A leg-worn device hangs from the wearer's belt on two webbing hangers, and each needs a link to the metal frame below. Both links are alike, so ten a year.

Datum is the pivot: a shoulder screw in the frame, its shoulder 5.5 mm across and 3 mm long under an 8.5 mm head. The link lies flat on the frame's leg side and has to swing as the hip moves. The frame's edge is an arc of 44 mm radius: it passes about 14 mm above the pivot, but 20 mm to the side, toward the other link, it stands up to 19 mm above it. The webbing is 38 mm wide and 1.2 thick, and loops through the link beyond that edge. Allow 100 N, in case one hanger catches a jolt. The thigh is close behind, so keep it thin and smooth. It will get sweaty.

A flat plate does the whole job. I cut it from 2.5 mm acetal sheet, which slides on the metal frame without grease and does not mind sweat. On the 3 mm shoulder it keeps 0.5 mm of play, so the tightened screw never pinches it. The pivot hole is 5.8 mm.

The webbing's slot is 40 x 4 mm and starts 22 mm above the pivot. That is 8 mm clear of the frame's edge in the middle, but only 3 mm at one end of the rear link's slot. Once the rear link swings about 15° toward the front one, or the front one about 34° toward the rear, the loop meets that edge and chafes; sitting down swings the front one further. So I ask the frame's designer to round its top edge on the leg side to 2 mm before the links are fitted, so that the webbing rides over it. I ask the same 2 mm for the rim of the 10 mm wide screw pocket that opens through this edge between the links, since both loops arrive there and would catch on its sides. The bar beyond it is 7 mm deep. Under 100 N spread over 40 mm it bends with 500 N mm, or 25 MPa, well below acetal's strength.

From 47 mm at the slot the outline tapers to an 8 mm radius round the pivot, and its upper corners are rounded to 3 mm.

CAD program (CadQuery, mm):

```python
"""Hanger tab."""

import math
import cadquery as cq

PIVOT = (5.5, 3, 8.5, 2.4)  # shoulder screw DIN 923 M4: shoulder and its length, head and its height
STRAP_W = 38
TAB_T, TAB_W, TAB_L, TAB_BAR = 2.5, 47, 33, 7

EYE_R, CORNER_R = 8, 3

top = TAB_L - CORNER_R
low = top - TAB_BAR - 1
side = TAB_W / 2 - CORNER_R

# the right flank touches the eye and the lower corner; (nx, ny) points out of it
a = math.atan2(low, side) + math.asin((EYE_R - CORNER_R) / math.hypot(side, low))
nx, ny = math.sin(a), -math.cos(a)

slot = (
    cq.Workplane("XY")
    .center(0, TAB_L - TAB_BAR - 2)
    .rect(STRAP_W + 2, 4)
    .extrude(TAB_T)
    .edges("|Z")
    .fillet(1)
)

result = (
    cq.Workplane("XY")
    .moveTo(EYE_R * nx, EYE_R * ny)
    .lineTo(side + CORNER_R * nx, low + CORNER_R * ny)
    .tangentArcPoint((TAB_W / 2, low), relative=False)
    .lineTo(TAB_W / 2, top)
    .tangentArcPoint((side, TAB_L), relative=False)
    .lineTo(-side, TAB_L)
    .tangentArcPoint((-TAB_W / 2, top), relative=False)
    .lineTo(-TAB_W / 2, low)
    .tangentArcPoint((-side - CORNER_R * nx, low + CORNER_R * ny), relative=False)
    .lineTo(-EYE_R * nx, EYE_R * ny)
    .threePointArc((0, -EYE_R), (EYE_R * nx, EYE_R * ny))
    .close()
    .moveTo(0, 0)
    .circle((PIVOT[0] + 0.3) / 2)
    .extrude(TAB_T)
    .cut(slot)
)
```
